- Drives the rubber track of a slope mower; one turn must move the track 600 mm.
- Track: 60 mm pitch. Its steel cross-bars stand 16 mm in from the band and are 14 mm wide at their inner face. The cords that set the pitch lie 6.5 mm outside the band's inner face.
- Runners of the same height, 40 mm long, leave a lane 12 mm wide along the middle of the bars for the sprocket.
- Hub: a 38 mm boss, and a 92 mm flange with four M8 threads on a 68 mm circle.
- Torque 60 N m rated, 120 N m peak, both ways.
- Grit and mud between bar and tooth, without lubrication.
- 800 a year; changed as a wear part.

600 mm a turn at 60 mm pitch means ten teeth and a pitch radius of 95.5 mm. Taking off 6.5 mm to the band and 16 mm for the bars leaves a root radius of 73 mm, on which the bars rest.

The plate is 10 mm thick, which leaves 1 mm each side in the lane. A flat profile of that thickness is a laser job. C45 is hardened to 38 HRC against grit.

The teeth are 15 mm high, taper from about 19 mm to 10 mm, and have 5 mm root fillets. If one tooth took the whole peak torque at its tip, 88 mm from the axis, the force would be 120 / 0.088 = 1,360 N, and the root would see 1,360 × 15 / (10 × 18.6² / 6) = 35 MPa.

A 38.4 mm hole centres the plate on the boss, with four 8.4 mm bolt holes round it. Four curved windows outside the hub's flange save about 0.3 kg.

CAD program (FreeCAD, mm):

```python
"""Sprocket. Ten teeth for 60 mm pitch; the track's cores lie on the root circle."""

import math
import FreeCAD as App
import Part
from FreeCAD import Vector

CORE_H = 16
SPROCKET_PATH_R = 89
TEETH, SPROCKET_T, SPROCKET_TIP_R = 10, 10, 88
DRIVE_HUB_D = 38
DRIVE_BOLT_R = 34
PLAY = 0.2

O, Z = Vector(0, 0, 0), Vector(0, 0, 1)
BOTTOM = Vector(0, 0, -SPROCKET_T / 2)


def polar(radius, angle, z=-SPROCKET_T / 2):
    a = math.radians(angle)
    return Vector(radius * math.cos(a), radius * math.sin(a), z)


def outline(*corners):
    """A polygon; a corner (x, y, r) is rounded."""
    points = [Vector(c[0], c[1], -SPROCKET_T / 2) for c in corners]
    solid = Part.Face(Part.makePolygon(points + points[:1])).extrude(Vector(0, 0, SPROCKET_T))
    for x, y, radius in [c for c in corners if len(c) == 3]:
        edges = [e for e in solid.Edges if e.CenterOfMass.distanceToPoint(Vector(x, y, 0)) < 0.01]
        solid = solid.makeFillet(radius, edges)
    return solid


def arc_slot(radius, half_angle, width):
    """A slot with round ends along an arc, centred on +x."""
    r = width / 2
    inner, outer = radius - r, radius + r
    end_1 = polar(radius, half_angle) + polar(r, half_angle + 90, 0)
    end_2 = polar(radius, -half_angle) + polar(r, -half_angle - 90, 0)
    arcs = [
        Part.Arc(polar(outer, -half_angle), polar(outer, 0), polar(outer, half_angle)),
        Part.Arc(polar(outer, half_angle), end_1, polar(inner, half_angle)),
        Part.Arc(polar(inner, half_angle), polar(inner, 0), polar(inner, -half_angle)),
        Part.Arc(polar(inner, -half_angle), end_2, polar(outer, -half_angle)),
    ]
    return Part.Face(Part.Wire([a.toShape() for a in arcs])).extrude(Vector(0, 0, SPROCKET_T))


root = SPROCKET_PATH_R - CORE_H
tooth = outline((root - 6, -11), (SPROCKET_TIP_R, -5, 2), (SPROCKET_TIP_R, 5, 2), (root - 6, 11))
teeth = [tooth.rotated(O, Z, (k + 0.5) * 360 / TEETH) for k in range(TEETH)]

# The disc's seam is turned into the first tooth
disc = Part.makeCylinder(root, SPROCKET_T, BOTTOM, Z).rotated(O, Z, 180 / TEETH)
sprocket = disc.fuse(teeth).removeSplitter()

# Upright edges where the teeth meet the root circle
feet = [
    e for e in sprocket.Edges
    if abs(e.CenterOfMass.z) < 0.01
    and abs(math.hypot(e.CenterOfMass.x, e.CenterOfMass.y) - root) < 0.01
]
sprocket = sprocket.makeFillet(5, feet)

window = arc_slot(55, 24, 18)
cutters = [window.rotated(O, Z, 90 * k) for k in range(4)]
cutters.append(Part.makeCylinder(DRIVE_HUB_D / 2 + PLAY, SPROCKET_T, BOTTOM))
for k in range(4):
    cutters.append(Part.makeCylinder(8.4 / 2, SPROCKET_T, polar(DRIVE_BOLT_R, 45 + 90 * k)))

result = sprocket.cut(cutters)
Part.show(result)
```
